When a fitter turns a robot's waist slowly to its end stop, the lug should not clang on bare steel. Please design the pad between them, one on each side of the stop.

The lug meets the stop's flat steel face squarely, at a mean radius of 158 mm. They overlap by 18 mm radially and 8 mm in height. In normal work the lug comes no nearer than 6.5 mm to the steel. The drive can press with up to 915 N m; the steel behind is made for that, and the pad need not carry it unharmed.

Expect oil mist, grease and plastic dust. The pad must be quick to renew on site. 3,000 a year.

The pad covers the whole overlap and 4 mm of steel below it, 18 by 12 mm in all, with corners rounded to 2 so that they do not start to peel. At 4 mm thick it leaves 2.5 mm before the lug's normal travel.

The full drive would press 915 / 0.158 = 5.8 kN on the overlap's 144 mm², or 40 MPa. No rubber this thin cushions that: it is crushed, and the steel takes over. The pad is for slow contacts, and is a wearing part.

NBR stands the oil and grease, and 80 Shore A is hard enough not to creep out under light pressing. A flat shape without holes can be cut from strip on a steel-rule die, far cheaper than moulding. It is glued on, so a fitter scrapes off the old one and sticks on the next; either side fits.

The model, in CadQuery:

```python
"""Stop pad."""

import cadquery as cq

STOP_PAD, PAD_T = (18, 12, 2), 4  # rubber pads on the waist's stop

width, height, radius = STOP_PAD

result = (
    cq.Workplane("XY")
    .rect(width, height)
    .extrude(PAD_T)
    .edges("|Z")
    .fillet(radius)
)
```
